- A non-return door in a dust bin: air opens it while the fan runs, and it keeps dirt in when the bin is carried.
- Datum: hinge line, level across the bin, mm.
- Side cheeks, drafted by 0.6°: 63.6 apart and 1.2 thick at the hinge, 63.3 apart at 13.5 below it, each with a bearing slot 2.2 wide, open at the top until a cap closes it.
- Sill wall below the hinge: top edge 12 down, its face there 0.67 ahead of the hinge line and drafted by 0.6°, nearer to that line further down. The flap must close against it.
- A stop on the cap meets the flap at 70° of swing.
- Suction 450 Pa in all; the flap should take no more than 20 Pa of it.
- It closes by itself, amid fine dust and hair. 50,000 a year.

No spring is needed if the flap is light and hangs from its top edge. It is a plate 62.6 × 13.5 × 1 mm with a 2 mm rod along the hinge, moulded as one piece in ABS, about 1 g.

Held open at 70°, its weight makes 0.055 N mm about the hinge. Air on 845 mm² at a mean lever of 6.75 mm balances that at about 10 Pa.

The plate clears each cheek by 0.35 mm at its foot and 0.5 mm at the hinge, and overlaps the sill by 1.5 mm. Hanging plumb, its front face stays about 0.16 mm short of the sill, and friction on the rod, about 0.003 N mm, can hold it 3° further open. Dirt that leans on it may push it shut, but as drawn it does not close by itself, and fine dust can slip out past the sill. The front face must gain a ridge along its foot, 1.5 mm high and 1 mm wide. The ridge meets the sill while the flap still leans 6° open, so its weight presses it shut with about 0.006 N mm, nearly twice the friction; a trial with dust and hair must show that this is enough. Held open at 70°, the flap then takes about 12 Pa, still under 20. The rod is 66.6 mm long, stands 0.3 mm out of both cheeks, and drops into their slots with 0.2 mm of play, loose enough for dust.

The mould parts through the rod's middle, so its round ends need no slides.

CAD program (CadQuery, mm):

```python
"""Inlet flap. Drawn flat, its hinge on the x axis."""

import cadquery as cq

THIN = 1.8
SLOT_X = 31.5

flap = (
    cq.Workplane("XY")
    .box(2 * (SLOT_X - 0.2), 13.5, 1, centered=(True, False, True))
    .translate((0, -13.5, 0))
)
hinge = (
    cq.Workplane("YZ")
    .workplane(offset=-SLOT_X - THIN)
    .circle(2 / 2)
    .extrude(2 * (SLOT_X + THIN))
)

result = flap.union(hinge)
```
